The four-pole induction motor in our vacuum pump needs the iron core of its rotor, 10,000 a year.

It turns inside a stator with a 68 mm bore, 24 slots and a 62 mm stack. The two stacks line up end to end. It is pressed on a shaft of 21.54 mm and passes up to 4.3 N m to it.

An aluminium cage is die-cast through the core. The cage needs about 785 mm² of bar section in all. Its end rings cover the core's faces from 30 to 66.4 mm diameter, and every bar must end within them.

The motor runs at about 1,400 rpm on 50 Hz, continuously, in air of up to 40 °C. It must start smoothly from any position. Nobody will sort parts or fit shims to set the air gap.

The flux in the rotor alternates, so the core is a stack of 0.5 mm electrical steel sheets, which keep eddy currents small. They are stamped and interlocked to 62 mm, the stator's length.

The outside is 67.3 mm, which leaves 0.35 mm of air gap all round. Outside and bore are ground after the cage is cast, so distortion from casting does not reach the gap. The 21.5 mm bore grips the shaft with 0.04 mm of interference.

Thirty slots of 26 mm² give the bar section asked for. They taper from 3.2 mm wide near the rim to 1.4 mm at the root, so the teeth between them stay nearly parallel at 3.2 to 3.4 mm. A 0.75 mm web closes each slot and keeps the molten aluminium in.

The slots twist by 15° over the length. That is one stator slot pitch, so no bar lines up with a stator slot along its whole length, which evens out the torque at starting.

The part in CadQuery (millimetres):

```python
"""Rotor core."""

import cadquery as cq

STATOR_BORE = 68
STACK = 62
SLOTS = 24
AIR_GAP = 0.35
BARS, BAR_D, BAR_R, BAR_ROOT_D, BAR_ROOT_R, SKEW = 30, 3.2, 31.3, 1.4, 22, 360 / SLOTS  # deep bars of 26 mm2 suit the A380 cage
ROTOR_SEAT = 21.5


def rotor_bar():
    """Pear-shaped between parallel teeth, and skewed by one stator slot."""
    top, root = BAR_D / 2, BAR_ROOT_D / 2
    return (
        cq.Workplane("XY", origin=(0, 0, -STACK / 2))
        .moveTo(BAR_R, -top)
        .threePointArc((BAR_R + top, 0), (BAR_R, top))
        .lineTo(BAR_ROOT_R, root)
        .threePointArc((BAR_ROOT_R - root, 0), (BAR_ROOT_R, -root))
        .close()
        .twistExtrude(STACK, SKEW)
    )


stock = 0

bar = rotor_bar()
bars = cq.Workplane("XY").polarArray(0, 0, 360, BARS).eachpoint(bar.val())

core = (
    cq.Workplane("XY", origin=(0, 0, -STACK / 2))
    .circle(STATOR_BORE / 2 - AIR_GAP + stock)
    .circle(ROTOR_SEAT / 2 - stock)
    .extrude(STACK)
    .cut(bars)
)

result = core
```
